- Sits on a fixed wheel axle of 20 mm diameter, between the inner rings of two ball bearings, and passes the axle nut's clamping force from one to the other.
- The bearings are 20 × 42 × 12 mm; their inner rings are 27 mm outside.
- The hub's shoulders hold the outer rings 46 mm apart, face to face. The hub's bore between them is 36 mm.
- Assume a clamping force of 15 kN.
- It doesn't turn. Bearing seals keep out water and mud.
- 400 a year.

The length is what matters. At 46 mm it equals the distance between the hub's shoulders, so the nut can be tightened fully without loading the balls sideways. Both faces are therefore faced to length after parting off, to 46 mm +0.05/0, and the hub's shoulders need 46 mm 0/-0.05: a sleeve shorter than their distance would let the nut push the inner rings together and load the balls.

The bore of 21 mm slips over the 20 mm axle with 0.5 mm all round; it needs no fit, since it only carries force along its axis. The outside of 25 mm lies 1 mm inside the edge of each 27 mm inner ring when centred, and still 0.5 mm inside when the sleeve rests on the axle, clear of the seals, and far from the turning hub.

That leaves a 2 mm wall with 144 mm² of section: 15,000 / 144 = 104 MPa, which free-cutting steel bears easily. The steel is chosen because the part is all drilling, parting and facing on the bar. Zinc protects it until it is closed in.

CAD program (CadQuery, mm):

```python
"""Bearing sleeve."""

import cadquery as cq

HUB_L = 70
BEARING_W = 12


def make_ring(outer, inner, height):
    return cq.Workplane("XY").circle(outer / 2).circle(inner / 2).extrude(height)


SLEEVE = (25, 21, HUB_L - 2 * BEARING_W)

result = make_ring(*SLEEVE)
```
